We need the middle body of a fanless servo motor: it holds the stator, joins the two end shields and sheds the winding's heat in 40 °C air. Distances run back from its front face; the rear face is at 95 mm.

- Stator stack: 80.14 mm outside, from 7.5 to 63.5 mm, steel. It must stay tight at 6.8 Nm and 60 K of warming.
- Front shield: spigot 80.02 mm, 6 mm long. Rear shield: spigot 77.98 mm, 6 mm long. Each has a 1.5 mm O-ring round it and four M5 screws on a 92 mm circle at 45°, reaching up to 10.5 mm in.
- A 3 mm spring pin stands in the rear face, 21 mm left of the axis (seen from the front) and 39.5 mm below, 7.5 mm deep.
- Power connector on top, centred at 80.5 mm: base 25.7 mm square, M3 screws 19.8 mm apart, 16 mm wire way.

Body at most 110 mm square, IP65, 3,000 a year.

Every outside feature can run the full length, so this is an extrusion in 6063-T6, sawn and bored. The alloy also conducts heat well.

The section is an 86 mm tube with four lobes, 11 mm wide, for the M5 threads, a flat 50 mm wide for the connector, and four 1.6 mm fins on each side. It stays within 88 mm square.

The stator seat is bored to 80 mm, which leaves 0.14 mm of interference. Aluminium outgrows steel by about 0.05 mm over 60 K, so some 0.09 mm remains when warm. The tight stack also widens the seat's mouth, which lets the 80.02 mm spigot slide in. At 63.5 mm the bore steps down to 78 mm: the shoulder stops the stack, and the smaller bore takes the rear spigot.

Each mouth has a gland 1.2 mm deep, so the O-ring is squeezed 20% along the axis and no edge slides over it. The connector's screw holes break into the bore, so their threads need sealing.

The part in CadQuery (millimetres):

```python
"""Housing. z = 0 is its front face, y is up, and the rear face lies at z = -95.

HOUSING_FRONT, STACK_FRONT, STACK_REAR and the last figure of POWER_AT are stations: places along the shaft, counted from the motor's flange face, which lies 52.5 in front of the housing.
"""

from math import cos, radians, sin, tan
import cadquery as cq

DIAGONALS = (45, 135, 225, 315)
TAP_DRILL = {3: 2.5, 4: 3.3, 5: 4.2}
DRILL_POINT = 140
BODY, BODY_CORNER = 88, 5
SHIELD_CIRCLE = 92
HOUSING_FRONT, HOUSING_L = -52.5, 95
TUBE_D, FLAT_W, LOBE_W = 86, 50, 11
FIN_HEIGHTS, FIN_T, FIN_SPAN, PROFILE_R = (18.2, 24.6), 1.6, 87, 0.5
STATOR_SEAT = 80
REAR_BORE = 78
GLAND_DEPTH = 1.2
GLAND_W = 2
SHIELD_THREAD, SHIELD_DRILL = 14, 17
DOWEL_AT = (-21, -39.5)
DOWEL_D = 3
DOWEL_IN = 7.5
BASE_HOLES = 19.8
WIRE_WAY = 16
POWER_AT = (0, BODY / 2, -133)
SHEET, SHEETS = 0.5, 112
STACK, STACK_FRONT = SHEET * SHEETS, -60
STACK_REAR = STACK_FRONT - STACK


def polar(r, angle):
    return r * cos(radians(angle)), r * sin(radians(angle))


def slope(length, angle):
    return length * tan(radians(angle))


def quarters(x, y):
    """A point and its three turns about the axis."""
    return [(x, y), (-y, x), (-x, -y), (y, -x)]


def round_body(*points):
    """A round body, from its (radius, z) outline."""
    return cq.Workplane("XZ").polyline(points).close().revolve(360, (0, 0, 0), (0, 1, 0))


def blind_hole(d, depth, thread=0, thread_depth=0, mouth=0):
    """A drilled hole that goes down from z = 0, with its thread and its countersunk mouth."""
    top = (thread or d) / 2
    points = [(0, 0), *([(top + mouth, 0), (top, -mouth)] if mouth else [(top, 0)])]
    if thread:
        points += [(top, -thread_depth), (d / 2, -thread_depth)]
    return round_body(*points, (d / 2, -depth), (0, -depth - slope(d / 2, 90 - DRILL_POINT / 2)))


def tapped_hole(size, thread_depth, drill_depth):
    return blind_hole(TAP_DRILL[size], drill_depth, size, thread_depth, mouth=0.2)


def facing_back(hole):
    return hole.rotate((0, 0, 0), (1, 0, 0), 180)


def holes_at(workplane, places, hole):
    """Copies of a hole at places on a workplane."""
    return workplane.pushPoints(places).eachpoint(lambda loc: hole.val().moved(loc), True)


def seat_plane(at, station=0):
    """The seat of a receptacle, in a piece whose origin lies at that station."""
    return cq.Plane(origin=(at[0], at[1], at[2] - station), xDir=(0, 0, 1), normal=(0, 1, 0))


SHIELD_SCREWS = [polar(SHIELD_CIRCLE / 2, a) for a in DIAGONALS]
BASE_SCREWS = quarters(BASE_HOLES / 2, BASE_HOLES / 2)


def extrusion():
    """The outside of the extrusion; the underside repeats the top"""
    lobe = cq.Workplane("XY").rect(2 * BODY, LOBE_W).extrude(-HOUSING_L)
    outline = cq.Workplane("XY").rect(BODY, BODY).extrude(-HOUSING_L).edges("|Z").chamfer(BODY_CORNER)
    # the tube's seam is turned to lie under the flat
    tube = cq.Workplane("XY").circle(TUBE_D / 2).extrude(-HOUSING_L).rotate((0, 0, 0), (0, 0, 1), 90)
    flats = cq.Workplane("XY").rect(FLAT_W, BODY).extrude(-HOUSING_L)
    fins = (
        cq.Workplane("XY")
        .pushPoints([(0, side * y) for y in FIN_HEIGHTS for side in (1, -1)])
        .rect(FIN_SPAN, FIN_T)
        .extrude(-HOUSING_L)
    )
    return (
        lobe.rotate((0, 0, 0), (0, 0, 1), 45)
        .union(lobe.rotate((0, 0, 0), (0, 0, 1), -45))
        .intersect(outline)
        .union(tube)
        .union(flats)
        .union(fins)
        .edges("|Z")
        .fillet(PROFILE_R)
    )


def gland(bore):
    """The (radius, depth) outline of a register's mouth: the room for its O-ring, and its lead-in."""
    r = bore / 2
    return [(r + GLAND_W, 0), (r + GLAND_W, GLAND_DEPTH), (r + 0.3, GLAND_DEPTH), (r, GLAND_DEPTH + 0.3)]


shoulder = STACK_REAR - HOUSING_FRONT
front = cq.Workplane("XY")
rear = cq.Workplane("XY", origin=(0, 0, -HOUSING_L))
seat = cq.Workplane(seat_plane(POWER_AT, HOUSING_FRONT))

# stator seat and shoulder, with a room for an O-ring at each end
bore = round_body(
    (0, 0),
    (0, -HOUSING_L),
    *[(r, depth - HOUSING_L) for r, depth in gland(REAR_BORE)],
    (REAR_BORE / 2, shoulder),
    (STATOR_SEAT / 2, shoulder),
    *[(r, -depth) for r, depth in reversed(gland(STATOR_SEAT))],
)
shield_hole = tapped_hole(5, SHIELD_THREAD, SHIELD_DRILL)
dowel_hole = blind_hole(DOWEL_D, DOWEL_IN, mouth=0.3)

housing = (
    extrusion()
    .cut(bore)
    .cut(holes_at(front, SHIELD_SCREWS, shield_hole))
    .cut(holes_at(rear, SHIELD_SCREWS, facing_back(shield_hole)))
    .cut(holes_at(rear, [DOWEL_AT], facing_back(dowel_hole)))
    # wire way and screws of the power receptacle
    .cut(seat.circle(WIRE_WAY / 2).extrude(-10))
    .cut(holes_at(seat, BASE_SCREWS, tapped_hole(3, 8, 9)))
)

result = housing
```
